We need a sound lining for the two side walls of a generator's hot-air outlet box. Each wall is a flat sheet with flanges turned inward. Take as datum the inner corner of the engine-side flange and the bottom flange. The opposite flange is then at 591 mm and the top flange at 1,238 mm. Bolt ends stand 8 mm out of the engine-side flange near the top, and rivet heads 2 mm out of the opposite one.

A bare muffler, 220 mm in diameter, lies square to the wall. Its axis is 333 mm along and 185 mm up, and its end stops 68 mm from the wall. It carries exhaust that leaves the engine at about 635 °C. A bare 76 mm pipe rises from it in front of each wall, also 333 mm along and 260 mm from the wall. Cooling air sweeps upward through the box, and rain can fall in. The lining carries only itself. We build 1,200 a year.

Heat sets the outline and the material. I use 25 mm flame-retardant melamine foam, good for 150 °C. Ordinary polyurethane foam bears only about 100 °C, and it burns. The foam is faced with aluminium foil on the side that looks at the muffler and its pipes, so that it reflects radiant heat and sheds rain.

Bare cut edges would let in radiant heat and rain, and the lower one is in sight of the muffler. So all four edges are covered with 50 mm aluminium foil tape, lapped about 12 mm onto both faces.

Carried down to the floor, the foam would stand only 43 mm from the muffler's end. I start it 395 mm up, which is 100 mm above the top of the muffler. From there it rises 835 mm and stops 8 mm under the top flange. It is 515 mm long and keeps 38 mm from both side flanges, clear of the bolt ends and rivet heads.

That leaves a plain rectangle with no holes. It is knife cut from sheet, as the foil would reflect a laser, then taped round its edges and glued to the wall. The same blank serves both walls, as long as the foil faces inward.

The model, in CadQuery:

```python
"""Discharge side lining.

x and z are measured on the whole generator: the brief's datum corner is at
x = 2367, z = 165. y = 0 is the middle of the foam's thickness.
"""

import cadquery as cq

FOAM = 25  # melamine, foil-faced; foil tape covers its four edges
PLATE_Z = 1405  # top of the walls
DUCT_X, END_X = 2365, 2960  # seams of the discharge box
MUFFLER_Z = 350
MUFFLER_D = 220

x0, x1 = DUCT_X + 40, END_X - 40
z0, z1 = MUFFLER_Z + MUFFLER_D / 2 + 100, PLATE_Z - 10

result = cq.Workplane("XY", origin=(x0, 0, z0)).box(
    x1 - x0, FOAM, z1 - z0, centered=(False, True, False)
)
```
